This is the base of a mower's cutting deck. Datum: midway between its two lift rods; x rearward, y sideways, in mm.

- Three blade motors with 58 noses pointing down, at (0, ±260) and (-106, 0), each on four M6 on a 110 circle at 45°
- Lift rods, M10 from below, at (0, ±140)
- Lift hanger, two M6 at (30, ±18)
- Middle dish, two M6 at (-204, ±25)
- Lid pillars, M5 studs, at (±85, ±322), (-185, ±70), (70, 0)
- Electronics, M4 from above, at (62, ±89), (62, ±201), (-62, -79), (-62, -191), (36, 62), (-46, 62)

Thin aluminium walls are welded along its front and rear edges. The finished deck weighs 205 N and hangs on the hanger. A stump can load one rod's foot with 63 N·m. Wet grass below. 30 a year.

Motors, rods, hanger and electronics all bolt to this piece, so hole positions matter most, and one laser-cut plate sets them all. I choose 5 mm 5052 aluminium: it welds to the walls and is thick enough to tap M4 and M5.

The outline is a bar 690 x 210 mm for the side motors, with a nose 190 mm wide that reaches 110 mm further forward for the middle one. A full rectangle would add weight at the front corners, where nothing is mounted.

The motor noses pass through 58.5 mm holes. The 15 threads are tapped after the walls are welded, which spares them heat and spatter. The tap follows the laser-cut holes, though, so welding distortion can still shift them: the plate is clamped flat for welding, and the hole positions are checked before tapping.

Hanging is easy. About 70 N at each end, 242 mm out from the hanger's screws, gives 17 N·m; even on the 199 mm of width left beside a rod hole that would be only 20 MPa. The rod's foot, with 63 N·m on a small clamped area, is the hard spot, and I want it push-tested.

The part in build123d (millimetres):

```python
"""Carrier floor. x and y are from midway between the lift rods; z is from the ground with the deck raised, so the underside is at 320."""

from collections import namedtuple
from math import cos, hypot, radians, sin
from build123d import *

Drilling = namedtuple("Drilling", "at along d depth kind", defaults=["plain"])  # plain, flat, ream, tap, tap through
PITCH = {3: 0.5, 4: 0.7, 5: 0.8, 6: 1, 8: 1.25, 10: 1.5}
CLEAR = {3: 3.4, 4: 4.5, 5: 5.5, 6: 6.6, 8: 9, 10: 11}
DOWN = (0, 0, -1)


def polar(r, angle, centre=(0, 0)):
    return centre[0] + r * cos(radians(angle)), centre[1] + r * sin(radians(angle))


def circle_of(r, count, first=0, centre=(0, 0)):
    return [polar(r, first + k * 360 / count, centre) for k in range(count)]


def corners_of(x, y):
    return [(-x, -y), (x, -y), (x, y), (-x, y)]


def pattern(points, z, along, d, depth, kind="plain"):
    return [Drilling((*p, z), along, d, depth, kind) for p in points]


DISH_TOP = 320
SIDE_Y = 260
CENTRE_X = -106
ROTORS = [(0, -SIDE_Y), (CENTRE_X, 0), (0, SIDE_Y)]
CARRIER_HALF = (105, 345)
CARRIER_NOSE = (-215, 95)
CARRIER_T = 5
CARRIER_Z = DISH_TOP + CARRIER_T
PILLARS = corners_of(85, 322) + [(-185, -70), (-185, 70), (70, 0)]
NOSE_BOLTS = [(-204, -25), (-204, 25)]
LIFT_RODS = [(0, -140), (0, 140)]
ACTUATOR_X = 30
CLEVIS_SCREW = 18
CLEVIS_SCREWS = [(ACTUATOR_X, s * CLEVIS_SCREW) for s in (-1, 1)]
NOSE_D = 58
MOTOR_BOLTS = circle_of(55, 4, 45)
Unit = namedtuple("Unit", "length width height places")  # places: x, y, angle; an ear with an M4 screw at each end
EAR = 6
DECK_GLAND = (62, 20)
DECK_UNITS = {"Blade driver": Unit(100, 56, 24, [(62, -145, -90), (-62, -135, 90), (62, 145, 90)]), "Deck junction": Unit(70, 44, 34, [(-5, DECK_GLAND[0], 0)])}


def ears(units):
    return [polar(s * (u.length / 2 + EAR), a, (x, y)) for u in units.values() for x, y, a in u.places for s in (-1, 1)]


CARRIER_HOLES = pattern(ears(DECK_UNITS), CARRIER_Z, DOWN, 4, CARRIER_T, "tap through") + pattern(PILLARS, CARRIER_Z, DOWN, 5, CARRIER_T, "tap through")
CUT = Mode.SUBTRACT
ON_BASE = (Align.CENTER, Align.CENTER, Align.MIN)


def aim(at, way):
    return Plane(origin=at, z_dir=way).location


def outline(points):
    """A polygon; a third figure rounds that corner."""
    with BuildSketch() as shape:
        area = sum(a[0] * b[1] - a[1] * b[0] for a, b in zip(points, points[1:] + points[:1]))
        Polygon(*[p[:2] for p in (points if area > 0 else points[::-1])], align=None)
        for x, y, r in (p for p in points if len(p) > 2 and p[2]):
            fillet(shape.vertices().sort_by_distance((x, y, 0))[0], r)
    return shape.sketch


def chamfered(points):
    """The outline with each corner that has a third figure cut off by so much."""
    out = []
    for before, p, after in zip(points[-1:] + points, points, points[1:] + points[:1]):
        for q in (before, after) if len(p) > 2 else ():
            f = p[2] / hypot(q[0] - p[0], q[1] - p[1])
            out.append((p[0] + (q[0] - p[0]) * f, p[1] + (q[1] - p[1]) * f))
        out += [p] * (len(p) == 2)
    return out


def slab(shape, start, end, mode=Mode.ADD, on=Plane.XY):
    extrude(on.offset(start) * shape, end - start, dir=on.z_dir, mode=mode)


def rounds(d, start, end, points=((0, 0),), mode=Mode.ADD, on=Plane.XY):
    with Locations(*[on.offset(start).location * Pos(*p) for p in points]):
        Cylinder(d / 2, end - start, align=ON_BASE, mode=mode)


def lathe(outside, inside=None, mode=Mode.ADD, at=Location()):
    inside = inside or [(0, outside[0][1]), (0, outside[-1][1])]
    section = Plane.XZ * outline(chamfered(list(outside) + list(inside)[::-1]))
    revolve(at * section, Axis.Z.located(at), mode=mode)


def pilot(hole):
    """Diameter and depth of the drill ahead of a blind thread."""
    return round(hole.d - PITCH[hole.d] + 0.01, 1), hole.depth + 3 * PITCH[hole.d]


def drill(holes):
    for h in holes:
        if h.kind == "tap":
            d, depth = pilot(h)
            lathe([(h.d / 2, 0), (h.d / 2, h.depth), (d / 2, h.depth), (d / 2, depth)], [(0, 0), (0, depth + 0.18 * d)], CUT, aim(h.at, h.along))
    for size in {(h.d, h.depth) for h in holes if h.kind != "tap"}:
        with Locations(*[aim(h.at, h.along) for h in holes if h.kind != "tap" and (h.d, h.depth) == size]):
            Cylinder(size[0] / 2, size[1], align=ON_BASE, mode=CUT)


def carrier_plan():
    (x, y), (nose, half) = CARRIER_HALF, CARRIER_NOSE
    return outline([(x, -y), (x, y), (-x, y), (-x, half, 2), (nose, half, 4), (nose, -half, 4), (-x, -half, 2), (-x, -y)])


with BuildPart() as floor:
    slab(carrier_plan(), DISH_TOP, CARRIER_Z)
    rounds(NOSE_D + 0.5, DISH_TOP, CARRIER_Z, ROTORS, CUT)
    rounds(CLEAR[6], DISH_TOP, CARRIER_Z, [(x + a, y + b) for x, y in ROTORS for a, b in MOTOR_BOLTS] + CLEVIS_SCREWS + NOSE_BOLTS, CUT)
    rounds(CLEAR[10], DISH_TOP, CARRIER_Z, LIFT_RODS, CUT)
    drill(CARRIER_HOLES)

result = floor.part
```
